A wire head climbs a column on four wheels. This plate, behind the column, joins wheels, belt and head. Its datum is the column's centre line at the wire's height.

- Wheels: 24 mm across, axes 40 mm either side of the centre line, in the column's side grooves. Their bushes have 7.96 mm spigots.
- Belt: T2.5, 10 mm wide, on the centre line behind the plate, 23 mm behind the column's middle. Both ends meet here under a clamp with two M4 screws, 18 mm apart across the belt.
- Head: two M5 screws, 50 mm either side.
- Stop block: two M4 screws, 24 mm apart in height, 24 mm to one side.
- Sensor: M8 x 1, 24 mm to the other side and 19 mm up.
- Loads: 16 N of weight, 40 mm to one side and about 40 mm in front of the column's middle; up to 110 N from the belt.

240 a year are needed.

Wheels and belt must agree in position, so every hole and groove is made in one set-up on the mill. The outline, 112 x 60 mm with 4 mm corners, is laser cut beforehand from 5 mm 6061-T6.

The wheels' height was mine to choose. Their axes lie 17 mm above and below the datum, which leaves 10 mm between the 24 mm wheels. The off-centre weight then loads them with 16 x 40 / 34 = 19 N. It also tips the head forward, 63 mm from the belt: 16 x 63 / 34 = 30 N along the axles, shared by two wheels above and two below. When the belt drives the stop block onto a buffer, 24 mm off the centre line, that adds 110 x 24 / 34 = 78 N across the axles. The bush holes are reamed to 8 mm.

The belt is held by its teeth. Under the clamp, twelve grooves at 2.5 mm pitch, 1.5 mm wide and 0.7 mm deep, take six teeth of each end, so 110 N comes to 18 N a tooth. They stop about 1 mm short of the clamp's threads. Alone, these twelve would end 14.5 mm above and below the datum, and the six teeth that lie on the plate beyond them at each end would lift the belt by 0.7 mm. So the grooves run on at the same pitch to both edges, 24 in all.

The M4 threads and the sensor's fine thread go straight through the 5 mm. The head's two 5.5 mm holes set the plate's width.

The part in CadQuery (millimetres):

```python
"""Carriage plate. The origin is on its rear face, where the belt lies, 23 mm behind the column's middle; x points to the stop block's side, y up, z to the column."""

import cadquery as cq

BOTH = (-1, 1)
BELT_W = 10
BELT_PITCH = 2.5
TOOTH_W, TOOTH_H, PLATE_TEETH = 1.5, 0.7, 24  # the clamp holds the middle twelve
CLAMP_HOLES = 18
Y_WHEEL_D, Y_WHEEL_CROWN = 24, 3
Y_BUSH_NOSE = 8
WHEEL_PRELOAD = 0.04
COLUMN_W = 60
GROOVE_W = 7
COLUMN_PORTS = (48, 19)
CARRIAGE_L = 112
CARRIAGE_H = 60
CARRIAGE_T = 5
Y_WHEEL_Z = 17
SPACER_X = 50
Y_WHEEL_X = COLUMN_W / 2 + Y_WHEEL_D / 2 - (GROOVE_W - Y_WHEEL_CROWN) / 2 - WHEEL_PRELOAD
Y_SENSOR, STOP_X = (-COLUMN_PORTS[0] / 2, 19), COLUMN_PORTS[0] / 2
STOP_SCREWS = 24
CLEAR = {3: 3.4, 4: 4.5, 5: 5.5, 6: 6.6, 8: 9}

CARRIAGE_R, TOOTH_RUN = 4, BELT_W + 0.4

piece = (
    cq.Workplane("XY")
    .box(CARRIAGE_L, CARRIAGE_H, CARRIAGE_T, centered=(True, True, False))
    .edges("|Z")
    .fillet(CARRIAGE_R)
)

# for the teeth of a T2.5 belt
piece = (
    piece.faces("<Z")
    .workplane(origin=(0, 0, 0))
    .rarray(1, BELT_PITCH, 1, PLATE_TEETH)
    .slot2D(TOOTH_RUN + TOOTH_W, TOOTH_W)
    .cutBlind(-TOOTH_H)
)

piece = (
    piece.faces(">Z")
    .workplane(origin=(0, 0, 0))
    # wheel bushes
    .rarray(2 * Y_WHEEL_X, 2 * Y_WHEEL_Z, 2, 2)
    .hole(Y_BUSH_NOSE)
    # spacers
    .pushPoints([(s * SPACER_X, 0) for s in BOTH])
    .hole(CLEAR[5])
    # M4 threads for the belt clamp and the stop block
    .pushPoints(
        [(s * CLAMP_HOLES / 2, 0) for s in BOTH]
        + [(STOP_X, s * STOP_SCREWS / 2) for s in BOTH]
    )
    .hole(4)
    # M8x1 thread for the sensor
    .pushPoints([Y_SENSOR])
    .hole(8)
)

result = piece
```
